The round lid of a motor's terminal box needs a seal against dust and oil mist, 300 a year, which must survive being opened whenever a dealer changes the cable. About the lid's axis, the box's rim is 84 mm outside and 78 mm inside, with a 0.5 mm chamfer on its outer edge; the lid has a spigot 66.8 mm across; and four M3 screws on a 53 mm square go into 8 mm bosses, each topped by a 5 mm stop that holds the lid 0.8 mm off the rim.

The stops fix the closed gap at 0.8 mm, so the sheet's thickness sets the squeeze. At 1 mm it is pressed by 0.2 mm, or 20 per cent, however hard the screws are turned. That seals without crushing the rubber, so the gasket can be used again.

The outside follows the rim at 84 mm. The bore is 67.2 mm, which leaves 0.2 mm round the lid's spigot. A ring only as wide as the 3 mm rim would be floppy and hard to place. This one is 8.4 mm wide and takes in the four stops, which locate it while the lid goes on. The holes are 5.4 mm, so the rubber isn't caught on top of a 5 mm stop.

NBR stands up to oil mist. A flat ring needs no mould: it is cut by laser from sheet.

CAD program (CadQuery, mm):

```python
"""Lid gasket."""

import cadquery as cq

MOTOR_D = 84
LID_SCREWS = 53
GASKET_T = 1
GASKET_BORE = 67.2
GASKET_HOLE_D = 5.4


def corners(w, l):
    return [(x * w / 2, y * l / 2) for x, y in ((-1, -1), (1, -1), (1, 1), (-1, 1))]


gasket = (
    cq.Workplane("XY")
    .circle(MOTOR_D / 2)
    .circle(GASKET_BORE / 2)
    .pushPoints(corners(LID_SCREWS, LID_SCREWS))
    .circle(GASKET_HOLE_D / 2)
    .extrude(GASKET_T)
)

result = gasket
```
